Under the lowest drip tray of a bench instrument, leaked buffer has to turn from a vertical drain into a hose that runs back beneath the case.

- Drain stub, pointing down: 9 mm outside, 6 mm bore, from z 12 to z 8 above the bench.
- Hose: 6 mm inside, 9 mm outside, level, leaving rearwards.
- Room: the bench at z 0, the case and tray at z 12.
- No pressure; salt, dilute acid and caustic.
- It stays on the tray for good. The user pushes the hose on and off.
- 100 a year.

Twelve millimetres of height decide this part. A 6 x 9 hose stretched over a barb is about 10.5 mm across, so the tail's axis lies at z 5.5, which keeps the hose just off both bench and case.

The body is a 13 mm round, from z 12 down to z 1.5. Its socket is 9.2 mm wide and 4 mm deep, so it slips over the whole stub with room for glue and keeps a 1.9 mm wall. Below it a 6 mm bore goes down to z 3, and a 4 mm bore leads out to the rear. The tail stands 9 mm out and is 6.5 mm thick, with a 7.5 mm barb halfway that grips the hose without a clip.

Two crossing bores and a barb on 100 small pieces a year don't justify a mould, so it is sintered nylon, sealed with paint against seepage. About half a millimetre of liquid stays below the outlet, which does no harm in a waste line.

The model, in FreeCAD:

```python
"""Waste elbow."""

import FreeCAD as App
import Part
from FreeCAD import Vector

UP = Vector(0, 0, 1)
DOWN = Vector(0, 0, -1)
REAR = Vector(0, 1, 0)
FOOT_H = 12
TAIL_BORE = 4
TAIL_D = 6.5
TAIL_BARB = 7.5
TAIL_L = 10
STUB_D = 9
STUB_L = 4
STUB_BORE = 6
ELBOW_D = 13
ELBOW_Z = 5.5


def turned(*outline):
    """A body of revolution about z, from its (diameter, z) corners."""
    points = [Vector(d / 2, 0, z) for d, z in outline]
    face = Part.Face(Part.makePolygon(points + points[:1]))
    return face.revolve(Vector(0, 0, 0), UP, 360)


def hose_tail(spot):
    tail = turned((TAIL_BORE, 0), (TAIL_D, 0), (TAIL_D, TAIL_L / 2), (TAIL_BARB, TAIL_L / 2), (TAIL_D - 0.5, TAIL_L), (TAIL_BORE, TAIL_L))
    tail.Placement = App.Placement(spot, App.Rotation(Vector(1, 0, 0), -90))
    return tail


low = ELBOW_Z - TAIL_BORE / 2 - 0.5
tail_y = ELBOW_D / 2 - 1

# on the lowest tray's stub; its hose runs back under the module
elbow = Part.makeCylinder(ELBOW_D / 2, FOOT_H - low + 1.5, Vector(0, 0, FOOT_H), DOWN)
elbow = elbow.fuse(hose_tail(Vector(0, tail_y, ELBOW_Z)))
elbow = elbow.cut(Part.makeCylinder((STUB_D + 0.2) / 2, STUB_L, Vector(0, 0, FOOT_H - STUB_L), UP))
elbow = elbow.cut(Part.makeCylinder(STUB_BORE / 2, FOOT_H - low, Vector(0, 0, low), UP))
elbow = elbow.cut(Part.makeCylinder(TAIL_BORE / 2, tail_y + TAIL_L, Vector(0, 0, ELBOW_Z), REAR))

result = elbow
Part.show(result)
```
